Design the arm that turns a hand coffee mill. Take the shaft's axis and the arm's underside at the shaft as datum.

- Shaft: M6 thread with two flats 3.6 mm apart. The arm is slipped on from above and lifted off whenever the grind is changed.
- It is clamped between a washer 18 mm across below and a cap nut 13 mm across above. The nut stands 11.5 mm high on the arm.
- Knob: its axis meets the arm's upper face 65 mm from the shaft and leans 9° inward. Its foot is 12 mm across and square to that axis. It turns on a pin whose 4 mm tenon is riveted through the arm.
- The hand on the knob must pass over the cap nut.

The hand pushes with up to 30 N, and the arm must not yield. It is in plain view and gets wiped with a wet cloth. We make 50,000 a year.

The hard spot is the small keyhole, not the arm. 30 N at 65 mm is 1.95 Nm, passed on by the edges of two flats 4.8 mm wide. With pressure rising evenly to the edges, a 2.66 mm strip sees 1,950/(2 × 2.66 × 2.4²/3) = 190 MPa. Play and the thread's valleys crowd the contact, and I estimate 330. Ordinary drawing steel would bruise, so the strip is S355, with a yield of 355. That is a narrow margin, to be tested.

The arm itself, 15 mm wide, sees only about 20 MPa from sideways bending and 30 from twist. It is stamped in a progressive die and plated with black nickel.

It rises at 24° and levels off to 9°, which squares the seat to the leaning knob and puts it 19 mm up, above the cap nut's top at 14. Both bends have an 8 mm inside radius. The keyhole has 0.1 mm of play, so the arm lifts off easily; the tenon's hole is 4.1 mm. Both ends are round.

The part in CadQuery (millimetres):

```python
"""Crank."""

from math import cos, radians, sin
import cadquery as cq

THREAD_D = 6
FLATS_AF = 3.6
KEYHOLE_PLAY = 0.1
CRANK_T, CRANK_W, CRANK_RUNS, CRANK_PAST = 2.66, 15, (15, 31, 16), 1.5
CRANK_RISE, KNOB_LEAN, CRANK_BEND = 24, 9, 8
TENON_HOLE = 4.1


def polar(r, angle):
    return cq.Vector(r * cos(radians(angle)), r * sin(radians(angle)))


def centre_line(start, moves):
    """The middle of a bent sheet: ("FEED", length) and ("BEND", angle, radius), from start along x.

    Gives the joints, each with its heading.
    """
    at, heading = start, 0
    joints = [(at, heading)]
    for word, size, *radius in moves:
        if word == "FEED":
            at = at + polar(size, heading)
        else:
            side = 90 if size > 0 else -90
            hub = at + polar(radius[0], heading + side)
            heading += size
            at = hub - polar(radius[0], heading + side)
        joints.append((at, heading))
    return joints


CRANK = [("FEED", CRANK_RUNS[0]), ("BEND", CRANK_RISE, CRANK_BEND + CRANK_T / 2), ("FEED", CRANK_RUNS[1]),
         ("BEND", KNOB_LEAN - CRANK_RISE, CRANK_BEND + CRANK_T / 2), ("FEED", CRANK_RUNS[2] + CRANK_PAST)]
CRANK_LINE = centre_line(cq.Vector(0, CRANK_T / 2), CRANK)
BOTTOM = [(p - polar(CRANK_T / 2, a + 90)).toTuple()[:2] for p, a in CRANK_LINE]
TOP = [(p + polar(CRANK_T / 2, a + 90)).toTuple()[:2] for p, a in CRANK_LINE]
KNOB_AT = cq.Vector(*TOP[-1]) - polar(CRANK_PAST, KNOB_LEAN)
KNOB_SEAT = cq.Plane(
    origin=(KNOB_AT.x, 0, KNOB_AT.y),
    xDir=(cos(radians(KNOB_LEAN)), 0, sin(radians(KNOB_LEAN))),
    normal=(-sin(radians(KNOB_LEAN)), 0, cos(radians(KNOB_LEAN))),
)


def keyhole():
    """The hole that fits the shaft's flats."""
    return (
        cq.Sketch()
        .circle((THREAD_D + KEYHOLE_PLAY) / 2)
        .rect(2 * THREAD_D, FLATS_AF + KEYHOLE_PLAY, mode="i")
    )


strip = (
    cq.Workplane("XZ")
    .moveTo(*BOTTOM[0])
    .lineTo(*BOTTOM[1])
    .tangentArcPoint(BOTTOM[2], relative=False)
    .lineTo(*BOTTOM[3])
    .tangentArcPoint(BOTTOM[4], relative=False)
    .lineTo(*BOTTOM[5])
    .lineTo(*TOP[5])
    .lineTo(*TOP[4])
    .tangentArcPoint(TOP[3], relative=False)
    .lineTo(*TOP[2])
    .tangentArcPoint(TOP[1], relative=False)
    .lineTo(*TOP[0])
    .close()
    .extrude(CRANK_W / 2, both=True)
)
shaft_end = cq.Workplane("XY").circle(CRANK_W / 2).extrude(CRANK_T)
shaft_hole = cq.Workplane("XY").placeSketch(keyhole()).extrude(CRANK_T)
knob_end = cq.Workplane(KNOB_SEAT).center(CRANK_PAST, 0).circle(CRANK_W / 2).extrude(-CRANK_T)
knob_hole = cq.Workplane(KNOB_SEAT).circle(TENON_HOLE / 2).extrude(2 * CRANK_T, both=True)

crank = strip.union(shaft_end).cut(shaft_hole).union(knob_end).cut(knob_hole)

result = crank
```
